The handle of a pool robot slides fore and aft and locks in three places. On each side a push button outside the handle arm works a pin that reaches through the arm's hollow trunnion. Design the pin. Distances are from the robot's centre plane, along the pin's axis.

- Trunnion bore: 10.3 mm at 187 mm, widening to 10.5 at 196.
- Bracket: a slot 14 mm wide. Behind it stand two rails, 14 mm apart and 2.1 thick, from 187 in to 183.6. Both rails are cut away over 13.4 mm at the middle locking place, and from 6.7 mm short of each end place outward.
- Button: its 6.4 mm stem ends at 214 and takes a 2.9 mm screw with a 5.5 mm head, driven from the inner end.
- A spring pushes the button outward with 7 N; pressing moves it 4 mm inward and must free the slide.
- Locked, the pin holds 100 N along the slot.
- Under water, never greased. 24,000 a year.

The pin has to slide in a plastic bore under water without grease, so it is moulded in acetal, which slides well and hardly swells.

A round collar of 19 mm does the locking. Where it meets the rails it is only 12.8 mm long, so it drops in where they are cut away, whichever way the pin is turned. It is wider than the slot, so the spring cannot pull it through. It lies between 184.4 and 187 mm; pressed 4 mm inward, its outer face is at 183 and clears the rails by 0.6.

The shank tapers from 10 to 9.5 mm, which is its draft and leaves play in the bore. It is hollow from the inner end, so the screw's head and a driver go in, and a 2 mm floor at the far end takes the head. The 100 N shear about 42 mm² of ring, or 2.4 MPa.

CAD program (build123d, mm):

```python
"""Lock pin. Its collar sits in a notch behind the slot until the button is pressed."""

from build123d import *

PIN_END = 214
PIN_SEAT = 212
DETENT_Y = 187


def at(axis, u, v, w):
    """The point with u, v across an axis and w along it."""
    return {"X": (w, u, v), "Y": (u, w, v), "Z": (u, v, w)}[axis]


def turned(profile, axis="Z", u=0, v=0):
    """A profile of (radius, w) revolved about an axis through u, v."""
    face = Face(Wire.make_polygon([at(axis, u + 0.6 * r, v + 0.8 * r, w) for r, w in profile]))
    return revolve(face, Axis(at(axis, u, v, 0), at(axis, 0, 0, 1)), mode=Mode.PRIVATE).solid()


with BuildPart() as pin:
    add(turned([(3.4, DETENT_Y - 2.6), (9.5, DETENT_Y - 2.6), (9.5, DETENT_Y - 0.5), (9, DETENT_Y), (5, DETENT_Y), (4.75, PIN_END - 0.5), (4.3, PIN_END), (1.6, PIN_END), (1.6, PIN_SEAT), (3.1, PIN_SEAT)], "Y"))

result = pin.part
```
